Under the shelf of a vertical slide hangs a short spindle that turns a soldering iron. This piece holds its bearings. Depths are below the shelf's underside, in mm.

- Two ball bearings, 12 × 28 × 8. The upper one spans from 2 above the underside, in a 28.2 recess of the shelf, to 6 below. The lower one spans 44 to 52.
- A wave spring, 27.6 outside and 23.5 inside, presses the lower outer ring upward with 150 N at 2.5 height.
- Outer rings must slide until the preload is set; they are then bonded.
- A 15 mm shaft leaves downward.
- The shelf has four M3 threads on a 29 mm square about the axis.
- A motor hangs 27 from the axis.
- The iron tilts the spindle with up to 5 N m.
- 400 are needed yearly.

Everything here is round about one axis, so the housing is turned from 6061-T6 and anodised. The flange face and the bearing bore are cut in one chucking, which sets the spindle square to the shelf.

One 28.02 mm bore takes both bearings, so they are in line by nature and their rings can slide under the spring. It ends 54.5 mm down in a shoulder with a 24 mm opening. The spring stands on that shoulder, and the 15 mm shaft passes with room to spare. The upper bearing stands 2 mm out of the bore and centres the housing in the shelf's recess, so no separate spigot is needed.

With 46 mm between bearing centres, 5 N m becomes 109 N on each. The 34 mm body leaves a 3 mm wall round the rings. The flange is 48 mm across and 5 mm thick: the M3 heads fit between its rim and the body, and it stays 3 mm clear of the motor.

The part in build123d (millimetres):

```python
"""Spindle housing."""

from build123d import *

CLEAR = {3: 3.4, 4: 4.5, 5: 5.5, 6: 6.6}
BEARING_6001 = (12, 17.1, 28, 8)
SPACER_L, BEARING_PILOT, HOUSING_L, HOUSING_SCREWS = 38, 2, 58, 29
HOUSING_BORE, WAVE_SPRING_H = BEARING_6001[2] + 0.02, 2.5
SHOULDER_Z = BEARING_PILOT - SPACER_L - 2 * BEARING_6001[3]
AXES = {"+X": (1, 0, 0), "-X": (-1, 0, 0), "+Y": (0, 1, 0), "-Y": (0, -1, 0), "+Z": (0, 0, 1), "-Z": (0, 0, -1)}
HANGING = (Align.CENTER, Align.CENTER, Align.MAX)
CUT = Mode.SUBTRACT


def on(side, level, points=((0, 0),)):
    """Places on the face that looks toward side; the points give the other two coordinates."""
    k = "XYZ".index(side[1])
    return [Plane((*p[:k], level, *p[k:]), x_dir=AXES["+X" if k else "+Y"], z_dir=AXES[side]).location for p in points]


def corners(width, height, centres=((0, 0),)):
    return [(x + i * width / 2, y + j * height / 2) for x, y in centres for i in (-1, 1) for j in (-1, 1)]


def bore(places, d, depth):
    """A hole with a flat floor, or right through; at a thread's major diameter it is tapped."""
    with Locations(places):
        Cylinder(d / 2, depth, align=HANGING, mode=CUT)


def lead_in(places, d, size=0.5):
    with Locations(places):
        Cone(d / 2 - 0.2, d / 2 + size, size + 0.2, align=HANGING, mode=CUT)


def turned(*profile):
    """Revolves an outline of (diameter, z) points about Z."""
    with BuildSketch(Plane.XZ) as half:
        Polygon((0, profile[0][1]), *[(d / 2, z) for d, z in profile], (0, profile[-1][1]), align=None)
    revolve(half.sketch, Axis.Z)


def chamfered(d, z0, z1, size=0.4):
    """Outline points of a cylinder with both ends broken."""
    return (d - 2 * size, z0), (d, z0 + size), (d, z1 - size), (d - 2 * size, z1)


with BuildPart() as p:
    turned((33, -HOUSING_L), (34, 0.5 - HOUSING_L), (34, -5), *chamfered(48, -5, 0))
    bore(on("+Z", 0), 24, HOUSING_L)
    bore(on("+Z", 0), HOUSING_BORE, WAVE_SPRING_H - SHOULDER_Z)
    lead_in(on("+Z", 0), HOUSING_BORE)
    bore(on("+Z", 0, corners(HOUSING_SCREWS, HOUSING_SCREWS)), CLEAR[3], 5)

result = p.part
```
